A plastic centrifuge rotor needs a core between itself and the motor shaft. Design that core; 1,000 a year. Zero is the wide end of the shaft's cone, up is positive.

- Shaft: 70° cone, Ø13 at zero, then a Ø8 guide ending at 20. A 3 mm cross pin, 17 mm long and centred at -2, drives both ways.
- Rotor: Ø16 bore, underside at 1.5. Three radial slots 3.95 mm wide, centred on a Ø32 circle, take Ø4 x 8 dowel pins that this part holds, 4 mm proud. The bench is at -3 when the rotor stands on it.
- Hub head: M12 x 1 internal thread; its Ø15.5 spigot lands at 12, and there is room inside it up to 25.3.
- A Ø7.95 screw pilot comes down to 22 and must be centred.
- Clamping force through spigot and cone: 2,500 N.
- The cone must release dry, and run true with the rotor's seat.

The clamping force rules out plastic, and low mass favours aluminium 7075-T6. It is turned, with the cone, bore and rotor seat cut in one chucking so that they run true. It is then anodised with the fits masked.

The 70° cone copies the shaft and has 82 mm² of projected area, so 2,500 N gives 30 MPa. Its 35° half angle lets go dry up to a friction of 0.7. A slot 3.2 mm wide across the foot takes the cross pin, so the clamping screw carries no drive torque.

The seat is Ø16.05, 0.05 mm over the rotor's bore. The Ø39 flange is 4 mm thick, which gives the dowel pins half their length in metal and 1.5 mm of wall outside them. Their holes are Ø3.98 for a press fit. A shoulder at 12 takes the head's spigot, with a relief above it so that the thread can't stop the head short. The Ø8 bore runs through to 25, so it guides the shaft below and 3 mm of the screw's pilot above.

The part in CadQuery (millimetres):

```python
"""Hub sleeve. z = 0 is the bench, 3 mm below the brief's zero, so the cone's wide end is at z = 3."""

from math import radians, tan
import cadquery as cq

BREAK = 0.3
RELIEF_DEPTH = 0.75
HOLLOW_Z = 4.5
HUB_SEAT_D = 16
SHAFT_D, SLEEVE_TOP = 8, 28
CONE_D, CONE_ANGLE = 13, 70  # seat for the motor shaft's cone, steep enough to let go when dry
DRIVE_L, DRIVE_W, DRIVE_H = 20, 3.2, 2.5  # slot for the 3 mm cross pin of the motor shaft
HUB_THREAD, HUB_PITCH, HUB_RELIEF, SHOULDER_Z = 12, 1, 2, 15
HUB_FLANGE_D, HUB_FOOT_Z, HUB_PRESS = 39, 0.5, 0.05
PINS = 3
PIN_D = 4
PIN_CIRCLE = 32
PIN_PRESS = 0.02


def slope(angle):
    return tan(radians(angle))


SEAT_R, HUB_ROOT_R, CONE_Z = (HUB_SEAT_D + HUB_PRESS) / 2, HUB_THREAD / 2 - RELIEF_DEPTH * HUB_PITCH, HUB_FOOT_Z + DRIVE_H
SLEEVE_CONE = [(SHAFT_D / 2, CONE_Z + (CONE_D - SHAFT_D) / 2 / slope(CONE_ANGLE / 2)), (CONE_D / 2, CONE_Z),
               (CONE_D / 2, HUB_FOOT_Z + BREAK), (CONE_D / 2 + BREAK, HUB_FOOT_Z)]
SLEEVE_FLANGE = [(HUB_FLANGE_D / 2 - BREAK, HUB_FOOT_Z), (HUB_FLANGE_D / 2, HUB_FOOT_Z + BREAK)]
SLEEVE_SEAT = [(HUB_FLANGE_D / 2, HOLLOW_Z - BREAK), (HUB_FLANGE_D / 2 - BREAK, HOLLOW_Z), (SEAT_R, HOLLOW_Z),
               (SEAT_R, SHOULDER_Z - 2 * BREAK), (SEAT_R - BREAK, SHOULDER_Z)]
SLEEVE_RELIEF = [(HUB_ROOT_R, SHOULDER_Z), (HUB_ROOT_R, SHOULDER_Z + HUB_RELIEF)]
SLEEVE_THREAD = [(HUB_THREAD / 2, SHOULDER_Z + HUB_RELIEF), (HUB_THREAD / 2, SLEEVE_TOP - RELIEF_DEPTH * HUB_PITCH),
                 (HUB_ROOT_R, SLEEVE_TOP)]

sleeve = (
    cq.Workplane("XZ")
    .polyline([*SLEEVE_CONE, *SLEEVE_FLANGE, *SLEEVE_SEAT, *SLEEVE_RELIEF, *SLEEVE_THREAD,
               (SHAFT_D / 2 + BREAK, SLEEVE_TOP), (SHAFT_D / 2, SLEEVE_TOP - BREAK)])
    .close()
    .revolve(360, (0, 0), (0, 1))
    .copyWorkplane(cq.Workplane("XY", origin=(0, 0, HUB_FOOT_Z)))
    .slot2D(DRIVE_L, DRIVE_W, 90)
    .cutBlind(DRIVE_H)
    .copyWorkplane(cq.Workplane("XY", origin=(0, 0, HUB_FOOT_Z)))
    .polarArray(PIN_CIRCLE / 2, 0, 360, PINS)
    .circle((PIN_D - PIN_PRESS) / 2)
    .cutBlind(HOLLOW_Z)
)

result = sleeve
```
